When power drops, a spring pushes a 6 mm pin into the path of a ring on the motor's rotor and so stops a robot joint. Design that ring.

From the rotor's axis outward: it floats on a 43 mm sleeve, between two flat friction rings of 52 mm outside diameter that drag it along; two flats on the sleeve, 40.6 mm apart, key these to the rotor. The pin's centre is at a radius of 34 mm. A fixed wall stands at 37 mm. Lifted, the pin ends 0.7 mm above the ring, and it drops 3 mm; below the ring there are 4 mm of free space.

The friction rings let it slip at 2.4 to 2.8 N m. A nut below them sets this, and in doing so shifts the ring by up to 0.3 mm up or down. The rotor may be turning at 2,500 rpm when the pin falls. A 100 to 1 gear follows, and the joint may sag by 1° at most before the pin catches. It runs oiled. Three per arm, 6,000 a year.

The pin hits this ring at speed, so it should be light and hard: 1.5 mm spring steel, laser cut from flat sheet.

Four teeth are a compromise. The rotor turns at most 90° before one meets the pin, which is 0.9° at the joint. More teeth would cut the sag but narrow the gaps; at 2,500 rpm the pin has about 4 ms to fall into each of these.

The teeth are 10 mm wide and end at a radius of 36 mm, 2 mm past the pin's centre and 1 mm short of the wall. The slip torque puts 2.8 / 0.034 = 82 N on a tooth, about 20 MPa at its root, where 2 mm fillets ease the corners. That leaves room for shock.

The body is 56 mm across, so the friction rings bear fully on it. The 43.2 mm bore turns freely on the sleeve. The lowered pin passes 0.8 mm beyond the ring's far face, and still 0.5 mm when the nut has let the ring down by 0.3 mm.

The model, in CadQuery:

```python
"""Large toothed ring."""

import math
import cadquery as cq

BRAKE_TEETH, BRAKE_PLAY = 4, 0.2  # the play is that of the rings on their hub


class Module:
    """Sizes of the large and the small joint. The origin is where the port's axis crosses the joint's; +z is the cap, +x the port."""

    def __init__(m, name):
        pick = lambda large, small: large if name == "Large" else small
        # Brake: a pin catches a light toothed ring, which three nested wave washers hold between oiled friction rings that are keyed to the rotor.
        m.sleeve_r = pick(21.5, 11.25)
        m.ring_r, m.star_r, m.tooth, m.star = pick((28, 36, 10, 1.5), (15.5, 21, 6, 1))


LARGE = Module("Large")

m = LARGE

teeth = (
    cq.Workplane("XY")
    .polarArray(m.ring_r, 180 / BRAKE_TEETH, 360, BRAKE_TEETH)
    .rect(2 * (m.star_r - m.ring_r), m.tooth)
    .extrude(m.star)
    .edges("|Z")
    .fillet(1)
)


def at_root(edge):
    c = edge.Center()
    return abs(math.hypot(c.x, c.y) - m.ring_r) < 0.01 and abs(c.y) > 0.01


ring = (
    cq.Workplane("XY")
    .circle(m.ring_r)
    .extrude(m.star)
    .union(teeth)
    .edges("|Z")
    .filter(at_root)
    .fillet(2)
)
bore = cq.Workplane("XY").circle(m.sleeve_r + BRAKE_PLAY / 2).extrude(m.star)

result = ring.cut(bore)
```
